Background: a small brushed motor drives a servo's gear train through a pinion on its shaft. Sizes in mm; heights from the motor's front face.
- Shaft: 1.0 across, knurled, ending at 2.1. The motor's boss, 4 across, ends at 0.6 and does not turn.
- Mating wheel: 39 teeth, module 0.3, 25 degree flanks, shift -0.05, teeth thinned by 0.06 at the pitch circle for backlash, moulded nylon, 7.1 away, heights 1.0 to 1.8; reduction 39:8.
- A fixed hood, open toward the wheel, surrounds the pinion: radius 1.8, roof at 2.3.
- Torque 2.3 mN m, reversing constantly, at up to about 17,000 rpm. It must never slip on the shaft.
- It is pressed on from the shaft's end.
- 100,000 pieces a year.

Eight teeth of module 0.3 leave just 0.44 mm between the roots and the bore. A plastic ring that thin would creep and lose its grip, so the pinion is brass. It is turned, drilled and parted from rod, then hobbed on its own bore so that the teeth run true at 17,000 rpm.

At 25 degrees, eight teeth need a shift of about 0.29 to escape undercut; I use 0.3. The tips then measure 3.1 mm across and clear the hood by 0.24 mm.

The bore is 0.95 mm, a press of 0.05 mm on the knurled shaft, with a small lead-in at the end that goes on first. The length of 1.4 mm runs from 0.1 mm above the motor's boss to the shaft's end. It covers the wheel's 0.8 mm face with 0.3 mm over at each side, so small errors in height do not matter.

The model, in CadQuery:

```python
"""Motor pinion. Its lower end, at z = 0, sits 0.7 above the motor's front face."""

import math
import cadquery as cq

MOTOR_PINION = (0.3, 8, 0.3, 0, 0.9)  # module, count, shift, extra, addendum
PRESSURE_ANGLE, DEDENDUM = 25, 1.25
PINION_FACE = 1.4
PINION_BORE = 0.95
PINION_LEAD_IN = 0.12


def polar(radius, angle):
    return radius * math.cos(angle), radius * math.sin(angle)


def tip_radius(teeth):
    module, count, shift, _, addendum = teeth
    return module * (count / 2 + addendum + shift)


def gear_outline(teeth, z, gap_on_x=False):
    """Involute teeth with fully rounded roots at height z. A tooth lies on +x, or a gap."""
    module, count, shift, extra, _ = teeth
    alpha, pitch = math.radians(PRESSURE_ANGLE), 2 * math.pi / count
    base, tip, root = module * count / 2 * math.cos(alpha), tip_radius(teeth), module * (count / 2 - DEDENDUM + shift)

    def roll(radius):
        return math.acos(min(base / radius, 1))

    def half_angle(radius):
        return (math.pi / 2 + 2 * shift * math.tan(alpha) + extra) / count + math.tan(alpha) - alpha - math.tan(roll(radius)) + roll(radius)

    foot = root
    for _ in range(8):  # the radius at which the root's arc runs into the flank
        gap = pitch / 2 - half_angle(foot)
        foot = (root + foot * math.sin(gap) * math.tan(math.pi / 4 - (roll(foot) + gap) / 2)) / math.cos(gap)
    radii = [foot + (tip - foot) * step / 7 for step in range(8)]
    start = 0.5 * gap_on_x * pitch
    outline = cq.Workplane("XY", origin=(0, 0, z)).moveTo(*polar(foot, start - half_angle(foot)))
    for k in range(count):
        turn = start + k * pitch
        rising = [polar(r, turn - half_angle(r)) for r in radii]
        falling = [polar(r, turn + half_angle(r)) for r in reversed(radii)]
        outline = (
            outline.spline(rising[1:], includeCurrent=True)
            .threePointArc(polar(tip, turn), falling[0])
            .spline(falling[1:], includeCurrent=True)
            .threePointArc(polar(root, turn + pitch / 2), polar(foot, turn + pitch - half_angle(foot)))
        )
    return outline.close()


pinion = (
    gear_outline(MOTOR_PINION, 0, gap_on_x=True)
    .extrude(PINION_FACE)
    .faces(">Z")
    .workplane()
    .hole(PINION_BORE)
    .faces("<Z")
    .edges(cq.selectors.NearestToPointSelector((0, 0, 0)))
    .chamfer(PINION_LEAD_IN)
)

result = pinion
```
